Close the turning gap of a robot joint against coolant mist. On one side is a fixed neck, 191 mm in diameter, which ends 1 mm short of the other side: the flat, milled end face of an aluminium housing, 196 mm outside and 190 mm inside. The housing turns at up to 120° a second, both ways, all day and without grease.

A rubber band is stretched on the neck. It is 16.8 mm long when free, and sits between a shoulder, 18 mm from the housing's face, and whatever you design. It can stand up to 1 mm of squeeze, and its own friction on the neck is enough to hold your part from turning. Nothing may stand out beyond 196 mm. We need 400 a year.

Rubber rubbing directly on the housing would drag and wear. A ring between them can stay with the band and slide on the milled face instead. The rim runs at 2.1 rad/s x 0.098 m = 0.2 m/s, which acetal stands dry against aluminium.

The band decides the thickness. In 18 mm of room, a 2 mm ring leaves 16 mm for 16.8 mm of rubber, so the band presses it on with 0.8 mm of squeeze and follows as it wears.

The bore is 191.4 mm, 0.2 mm clear of the neck all round, so that the ring can move along it. Half its thickness still sits over the neck and keeps it centred; the other half bridges the gap. It is a flat ring with no other feature, cut by laser from 2 mm sheet.

The outside is 195.4 mm, a little less than the housing's. A ring of 196 mm would be flush only while it is centred: it can shift aside by its 0.2 mm of play, and would then stand out beyond the 196 mm by as much. This one reaches 97.7 + 0.2 = 97.9 mm from the axis, which leaves 0.1 mm for the cut.

CAD program (CadQuery, mm):

```python
"""Large slide ring. Shuts the turning gap: it stays with the band, and slides on the housing's milled end face. The band presses on its face at z = 0; the housing's face is at z = 2."""

import cadquery as cq

SLIDE_RING = 2
SLIDE_PLAY = 0.2
SLIDE_INSET = 0.3  # off the outside's radius: the play, by which the ring can shift aside, and 0.1 for the cut

r = 98
band = 2.5
neck_r = r - band

result = (
    cq.Workplane("XY")
    .circle(r - SLIDE_INSET)
    .circle(neck_r + SLIDE_PLAY)
    .extrude(SLIDE_RING)
)
```
